A barbell rests on a horizontal steel arm and must not roll off its front end. Design the stop.

The arm is a 75 mm wide, 50 mm high tube. Its front end is cut 10 degrees off square, with the top edge foremost; the stop is welded there and also closes the tube. The arm's top carries a 3 mm pad, and the bar's shaft is 28 mm thick, so its centre is 17 mm above the steel. Allow for a forward shove of 1,115 N at that height, equal to the bar's weight on one arm. The lifter must still be able to lift the bar out over it. Hands and shins pass close by. Four per rack: 20,000 a year.

A flat plate does both jobs, stopping the bar and closing the tube. It is S235, 75 mm wide to match the arm and 85 mm tall.

The sloping cut is 50 / cos 10° = 50.8 mm high. The plate reaches 2 mm below it, as a ledge for the weld, and the rest stands up in front of the bar. Its top is about 29 mm above the pad, twice the height of the shaft's centre, so the bar cannot roll over it but lifts out easily.

The plate is 4 mm thick. The shove bends it at the arm's top edge: 1,115 x 17 / 200 mm³ = 95 MPa, against 235.

All corners have a 4 mm radius, for the hands and shins. The piece is blanked and tumbled, then welded and powder coated with the arm.

The part in FreeCAD (millimetres):

```python
"""Lip."""

import FreeCAD as App
import Part
from FreeCAD import Vector

TUBE = 75
FLANGE = 4
LIP_H = 85
length = TUBE
width = LIP_H
thickness = FLANGE
corner = FLANGE

flat = Part.makeBox(length, width, thickness, Vector(-length / 2, -width / 2, 0))
upright = [
    e for e in flat.Edges
    if abs(e.Vertexes[0].Z - e.Vertexes[1].Z) > thickness / 2
]
flat = flat.makeFillet(corner, upright)

result = flat
Part.show(result)
```
